- Shows the tens or the hundreds of a pipette's volume setting. Each pipette has two, so 100,000 are needed a year.
- Heights count from the wheel's underside. It turns on a 2 mm steel pin, and the next wheel stands 6.5 mm higher.
- Ten figures, at least 2 mm high, pass a window whose inner face is 6.8 mm from the pin's axis.
- Eight-tooth pinions, module 0.55, shift +0.4 and tip radius 2.87 mm, stand 7.7 mm away, 140° counterclockwise from the middle of the window, seen from above.
- The lower pinion's teeth reach up to 0.85 mm. They move this wheel by one figure for each quarter turn.
- The upper pinion has four long teeth from 4.25 mm, and all eight from 5.55 to 7.35 mm. Once a turn this wheel must move it by 90°; otherwise it must block it.
- Load: only the friction of the wheels beyond.
- Steam at 121 °C, without grease.

One moulding has to be driven, show a figure, and carry or block the next wheel. PVDF runs ungreased on steel and bears the steam.

- **Gear below:** 20 teeth, module 0.55, 1.3 mm thick. A quarter turn of the pinion is two teeth, or 36°: one figure. The shift of −0.4 matches the pinion's.
- **Figure band:** 12.1 mm across and 2.5 mm high. It leaves 0.75 mm to the window and 3.8 mm of circumference for each figure. Figures 0 to 9, 2 mm high, are printed on it in white on the black PVDF, upright with the hub above them: 0 at +x, toward the window, and the rest counterclockwise seen from above, 36° apart. The carry then passes the pinion between 9 and 0. The band is smooth, as ticks alone would show no volume, and a tick at each figure would run through its middle. The band gets a plasma treatment first, as ink hardly holds on bare PVDF, and the ink must bear the steam.
- **Smooth rim:** 5.83 mm in radius, ending at 5.1 mm. Long teeth straddle it and cannot turn. The short ones pass 0.45 mm above it.
- **Carry:** two teeth above the rim turn the pinion by 90°, and a notch in the rim lets its long tooth through.
- **Hub:** 6.5 mm high, so it spaces the next wheel. The carry teeth end 0.2 mm lower and do not rub.
- **Core:** a ring-shaped hollow from below removes the thick mass between hub and drum, which would sink.

CAD program (FreeCAD, mm):

```python
"""Digit wheel."""

from math import acos, cos, degrees, radians, tan

import FreeCAD as App
import Part
from FreeCAD import Vector

DRAFT = 0.6
SLOPE = tan(radians(DRAFT))
CARRY_M = 0.55
CARRY_TEETH = 20
CARRY_SHIFT = 0.4
PINION_ANGLE = 140
BAND_R = 6.05
BAND_T = 2.5
RIM_NOTCH = 1.3
WHEEL_PITCH = 6.5
CARRY_T = 1.3
DRUM_R, DRUM_T, HUB_TOP = CARRY_M * (CARRY_TEETH / 2 + 1 - CARRY_SHIFT), BAND_T + RIM_NOTCH, WHEEL_PITCH - CARRY_T
AXLE_D = 2
AXLE_PLAY = 0.06
O, Z = Vector(0, 0, 0), Vector(0, 0, 1)


def spin(*points):
    """Revolves a polygon of (radius, height) about z."""
    corners = [Vector(r, 0, h) for r, h in points]
    return Part.Face(Part.makePolygon(corners + corners[:1])).revolve(O, Z, 360)


def post(d, h0, h1):
    """A drafted pin, d across at h0 and narrowing toward h1."""
    return Part.makeCone(d / 2, d / 2 - SLOPE * (h1 - h0), h1 - h0, Vector(0, 0, h0))


def gear(module, teeth, height, shift=0, only=None):
    """Involute teeth at 20 degrees with moulding backlash, the first along +x."""
    pitch_r = module * teeth / 2
    base_r, root_r, tip_r = pitch_r * cos(radians(20)), pitch_r - (1.25 - shift) * module, pitch_r + (1 + shift) * module
    half = 90 / teeth + degrees((shift * tan(radians(20)) - 0.05) * module / pitch_r)

    def flank(r, side):
        involute = [degrees(tan(a) - a) for a in (radians(20), acos(min(base_r / r, 1)))]
        return App.Rotation(Z, side * (half + involute[0] - involute[1])).multVec(Vector(r, 0, 0))

    start = max(base_r, root_r)
    middle = (start + tip_r) / 2
    outline = [
        Part.Arc(flank(start, 1), flank(middle, 1), flank(tip_r, 1)).toShape(),
        Part.Arc(flank(tip_r, 1), Vector(tip_r, 0, 0), flank(tip_r, -1)).toShape(),
        Part.Arc(flank(tip_r, -1), flank(middle, -1), flank(start, -1)).toShape(),
    ]
    outline += Part.makePolygon([flank(start, -1), flank(start, -1) * 0.6, flank(start, 1) * 0.6, flank(start, 1)]).Edges
    tooth = Part.Face(Part.Wire(outline)).extrude(Vector(0, 0, height))
    wheel = Part.makeCylinder(root_r, height)
    return wheel.multiFuse([tooth.rotated(O, Z, 360 / teeth * k) for k in only or range(teeth)]).removeSplitter()


thickness = CARRY_T
teeth = gear(CARRY_M, CARRY_TEETH, thickness, -CARRY_SHIFT).rotated(O, Z, PINION_ANGLE + 180 / CARRY_TEETH)

step, top = 360 / CARRY_TEETH, thickness + DRUM_T

# smooth for the printed figures: 0 at +x, the rest counterclockwise from above
band = post(2 * BAND_R, thickness, thickness + BAND_T)

drum = Part.makeCylinder(DRUM_R, DRUM_T, Vector(0, 0, thickness))  # the smooth rim that the pinion rides
notch = Part.makeCylinder(DRUM_R + 1, RIM_NOTCH + 1, Vector(0, 0, top - RIM_NOTCH), Z, step)
drum = drum.cut(notch.rotated(O, Z, PINION_ANGLE - 1.5 * step))

# two teeth that rise from the floor of the notch
carry = gear(CARRY_M, CARRY_TEETH, RIM_NOTCH + HUB_TOP - DRUM_T - 0.2, -CARRY_SHIFT, only=(0, 1))
carry = carry.rotated(O, Z, PINION_ANGLE - 1.5 * step).translated(Vector(0, 0, top - RIM_NOTCH))

hub = post(4.2, top, thickness + HUB_TOP)
wheel = teeth.multiFuse([band, drum, carry, hub]).removeSplitter()
wheel = wheel.cut(spin((2.1, 0), (3.7, 0), (3.6, top - 0.6), (2.2, top - 0.6)))
wheel = wheel.cut(Part.makeCylinder(AXLE_D / 2 + AXLE_PLAY, thickness + HUB_TOP))

result = wheel
Part.show(result)
```
